- Closes the rear of a compressor's induction motor and holds the shaft's tail bearing.
- Datum: the stator's rear face, on the shaft's axis; distances run rearward.
- Stator: 135 mm across. Its windings reach 25 mm back, up to 60 mm from the axis.
- Bearing 6202 (35 × 11 mm) starts at 24 mm, with a 1.5 mm wave spring behind it.
- Four M5 tie bolts on a 146 mm circle, at 45 degrees to the horizontal, screw into the front casting 86 mm ahead of the datum. Each pulls 2.5 kN.
- A fan starts at 42 mm and blows forward through this part.
- A plastic cowl is held by two M5 screws, 75 mm to each side, on faces at 54 mm.
- Bearing load: 550 N, once a turn, at 2,850 rpm.
- Needed: 20,000 a year.

Bearing and stator must share one axis, so one aluminium A380 die casting carries both seats, and both are bored in one chucking. A 4 mm deep register of 135.05 mm centres the stator; the 35 mm seat takes bearing and spring.

The end wall is 3.5 mm thick and stands 7 mm behind the windings. Eight windows let the cooling air through, and the spokes left between them, 8.5 to 10 mm wide, carry the bearing load to the rim.

The tie bolts' centres lie 5.5 mm outside the stator's edge, so their pull bends the ears. The ears are therefore 20 mm tall, since bending strength grows with the square of the height.

Two posts reach back beside the fan to hold the cowl. Each is cored from the motor side to keep its walls even, and a rib ties its foot to the body. The hub ends 2.5 mm short of the fan.

The part in FreeCAD (millimetres):

```python
"""Motor end cover. z runs rearward along the shaft's axis; the datum, the stator's rear face, lies at z = 178."""

import FreeCAD as App
import Part
from FreeCAD import Vector
from math import atan2, cos, degrees, radians, sin, tan

STOCK = 0.5
TAIL_BEARING = (15, 35, 11)
TAIL_Y = 202
STATOR_D = 135
STACK_Y = (88, 178)
REGISTER = 4
TIE_R, TIE_SEAT, END_WALL_Y, POST_X, POST_ROOT, POST_Y = 73, 194, 213.5, 75, 184, 232
TIE_BOLTS = [(x * TIE_R * cos(radians(45)), z * TIE_R * sin(radians(45))) for x in (-1, 1) for z in (-1, 1)]


def bend(corners, i):
    """The start, centre and end of a corner's fillet, the way inward and half the corner's angle."""
    before, here, after = [Vector(*corners[j % len(corners)][:2]) for j in (i - 1, i, i + 1)]
    radius = corners[i][2] if len(corners[i]) == 3 else 0
    back, on = (before - here).normalize(), (after - here).normalize()
    half = back.getAngle(on) / 2
    inward = (back + on).normalize()
    reach = radius / tan(half)
    return here + back * reach, here + inward * (radius / sin(half)), here + on * reach, inward, half


def outline(*corners):
    """A polygon from corners (x, y) or (x, y, fillet radius)."""
    bends = [bend(corners, i) for i in range(len(corners))]
    edges = []
    for i, corner in enumerate(corners):
        start, centre, end, inward, half = bends[i]
        if len(corner) == 3:
            edges.append(Part.Arc(start, centre - inward * corner[2], end).toShape())
        edges.append(Part.LineSegment(end, bends[(i + 1) % len(bends)][0]).toShape())
    return Part.Face(Part.Wire(edges))


def turned(*corners):
    """Revolves a half section of (radius, length) corners."""
    section = outline(*corners).rotated(Vector(0, 0, 0), Vector(1, 0, 0), 90)
    return section.revolve(Vector(0, 0, 0), Vector(0, 0, 1), 360)


def tapered(corners, height, taper):
    """A prism that narrows upward, from convex corners in anticlockwise order."""
    inset, up = height * tan(radians(taper)), Vector(0, 0, 1)
    lower, upper, rounds = [], [], []
    for i, corner in enumerate(corners):
        start, centre, end, inward, half = bend(corners, i)
        if len(corner) == 3:
            radius = corner[2]
            for point in (start, centre, end):
                lower.append(point)
                upper.append(point + (centre - point) * (inset / radius) + up * height)
            turn = degrees(atan2(start.y - centre.y, start.x - centre.x))
            sector = Part.makeCone(radius, radius - inset, height, centre, up, 180 - 2 * degrees(half))
            rounds.append(sector.rotated(centre, up, turn))
        else:
            lower.append(start)
            upper.append(start + inward * (inset / sin(half)) + up * height)
    core = Part.makeLoft([Part.makePolygon(lower + lower[:1]), Part.makePolygon(upper + upper[:1])], True, True)
    return core.multiFuse(rounds).removeSplitter() if rounds else core


def peg(start, end, d, end_d=None):
    """A cylinder or cone between two points."""
    way = Vector(*end) - Vector(*start)
    if end_d:
        return Part.makeCone(d / 2, end_d / 2, way.Length, Vector(*start), way)
    return Part.makeCylinder(d / 2, way.Length, Vector(*start), way)


def ear(radius, reach, flare=6):
    """The corners of a round-ended lug that flares toward its root, which lies at -x."""
    a = radians(flare)
    root = radius / cos(a) + reach * tan(a)
    return [(-reach, -root), (radius / sin(a), 0, radius), (-reach, root)]


END_MOUTH, TAIL_FLOOR = STACK_Y[1] - REGISTER, TAIL_Y + TAIL_BEARING[2] + 1.5


def end_cover_casting():
    """"""
    seat, r = TAIL_BEARING[1] / 2 - STOCK, STATOR_D / 2 - STOCK
    cover = turned((0, END_MOUTH), (71.5, END_MOUTH), (71.2, POST_ROOT - 2), (67.8, POST_ROOT - 2), (66.5, END_WALL_Y, 5), (21.5, END_WALL_Y), (21, TAIL_FLOOR + 3, 1), (0, TAIL_FLOOR + 3))
    for x, y, top in [*[(x, y, TIE_SEAT) for x, y in TIE_BOLTS], (POST_X, 0, POST_ROOT), (-POST_X, 0, POST_ROOT)]:
        lug = tapered(ear(6, 10), top - END_MOUTH, 1.5)
        lug.Placement = App.Placement(Vector(x, y, END_MOUTH), App.Rotation(Vector(0, 0, 1), degrees(atan2(y, x))))
        cover = cover.fuse(lug)
    length = POST_X - 65
    rib = tapered([(-length / 2, -2), (length / 2, -2), (length / 2, 2), (-length / 2, 2)], 24, 1)
    for way in (-1, 1):
        cover = (
            cover.fuse(peg((way * POST_X, 0, POST_ROOT), (way * POST_X, 0, POST_Y), 11.2, 9.6))
            .fuse(rib.translated(Vector(way * (65 + POST_X) / 2, 0, POST_ROOT)))
            .cut(peg((way * POST_X, 0, END_MOUTH), (way * POST_X, 0, POST_Y - 19), 7.4, 4.6))
        )
    cover = cover.removeSplitter()
    cover = cover.cut(
        turned((0, END_MOUTH), (r + 0.2, END_MOUTH), (r, STACK_Y[1] - STOCK), (64.5, STACK_Y[1] - STOCK), (63, END_WALL_Y - 3.5, 2), (22, END_WALL_Y - 3.5, 2), (21.3, TAIL_Y - 1),
               (seat + 0.2, TAIL_Y - 1), (seat - 0.2, TAIL_FLOOR - STOCK), (10, TAIL_FLOOR - STOCK), (9.8, TAIL_FLOOR + 3), (0, TAIL_FLOOR + 3))
    )
    window = (
        tapered([(28, -7, 3), (57, -18, 4), (57, 18, 4), (28, 7, 3)], 3.5, 4)
        .rotated(Vector(0, 0, 0), Vector(1, 0, 0), 180)
        .translated(Vector(0, 0, END_WALL_Y))
    )
    for i in range(8):
        cover = cover.cut(window.rotated(Vector(0, 0, 0), Vector(0, 0, 1), 22.5 + 45 * i))
    return cover


cover = (
    end_cover_casting()
    .cut(peg((0, 0, END_MOUTH), (0, 0, STACK_Y[1]), STATOR_D + 0.05))
    .cut(peg((0, 0, END_MOUTH), (0, 0, TAIL_FLOOR), TAIL_BEARING[1]))
)
for x, y in TIE_BOLTS:
    cover = cover.cut(peg((x, y, TIE_SEAT), (x, y, END_MOUTH), 5.5))
for x in (POST_X, -POST_X):
    cover = cover.cut(peg((x, 0, POST_Y), (x, 0, POST_Y - 15), 5))

result = cover.removeSplitter()
Part.show(result)
```
